- Spacer that joins a turning bearing ring to the carriage of an X-ray stand, across the gap between two covers.
- z = 0 is the bearing's front face. The inner ring turns: bore 160 mm, twelve M10 threads on a 184 mm circle, face out to 227 mm. The outer ring stands still, flush with it, from 228 mm outward.
- The carriage's flange seats at z = 43, with the same screw circle and two 8 mm dowels on it.
- Cables pass through; the gear behind the bearing has a 130 mm bore.
- The covers leave a 248 mm opening.
- Load: 240 kg with 2 kN m of tilt, and up to 1,680 N m of torque.
- Visible, and wiped with disinfectant. 300 a year.

Tilt decides little here: the worst screw sees 4 x 2,000 / (12 x 0.184) = 3.6 kN, small for an M10. Plain S355 is strong enough, turned and then drilled. But with blackening alone it would rust under the disinfectant, so the outside is blasted and gets about 0.1 mm of disinfectant-proof epoxy paint. Both seats, the spigot and all holes are masked, since paint there would spoil the fits and settle under the screws; they and the bore stay blackened.

The outside is 240 mm, which with its paint leaves 3.9 mm to the covers' opening. At that size it would rub on the fixed outer ring, so the face that seats on the bearing is only 212 mm across, and the rest stands 2 mm back, or 1.9 mm with its paint. A 159.95 mm spigot, 4 mm long, centres it in the ring.

Twelve 11 mm holes run right through, so the carriage's own screws clamp flange, hub and bearing together. Two dowel holes, 14 mm deep, lie between them and fix the angle. The bore continues the gear's 130 mm, with 2 mm chamfers at both mouths to spare the cables.

The model, in CadQuery:

```python
"""Roll hub."""

import cadquery as cq

STAND_RING = (160, 295, 35, 227.5, 12, 184, 10, 270, 17.5, 10.8)
FIT = 0.05
HUB_D = 240  # bare; the outside is painted 0.1 thick, with seats, spigot and holes masked
HUB_BORE = 130
HUB_LAND = 212
HUB_SPIGOT = STAND_RING[0] - FIT
ROLL_HUB = 43
HUB_MOUTH = 2  # chamfer of the bores that cables run in
CLEARANCE = {3: 3.4, 4: 4.5, 5: 5.5, 6: 6.6, 8: 9, 10: 11, 12: 13.5}

length = ROLL_HUB

spigot, land, bore = HUB_SPIGOT / 2, HUB_LAND / 2, HUB_BORE / 2
ring = (
    cq.Workplane("XZ")
    .polyline([
        (bore, HUB_MOUTH - 4),
        (bore + HUB_MOUTH, -4),
        (spigot - 0.8, -4),
        (spigot, -3.2),
        (spigot, 0),
        (land, 0),
        (land, 2),
        (HUB_D / 2 - 1, 2),
        (HUB_D / 2, 3),
        (HUB_D / 2, length - 1),
        (HUB_D / 2 - 1, length),
        (bore + HUB_MOUTH, length),
        (bore, length - HUB_MOUTH),
    ])
    .close()
    .revolve(360, (0, 0), (0, 1))
)
ring = (
    ring.copyWorkplane(cq.Workplane("XY", origin=(0, 0, length)))
    .polarArray(STAND_RING[5] / 2, 15, 360, STAND_RING[4])
    .hole(CLEARANCE[10])
)
ring = (
    ring.copyWorkplane(cq.Workplane("XY", origin=(0, 0, length)))
    .polarArray(STAND_RING[5] / 2, 0, 360, 2)
    .hole(8, 14)
)

result = ring
```
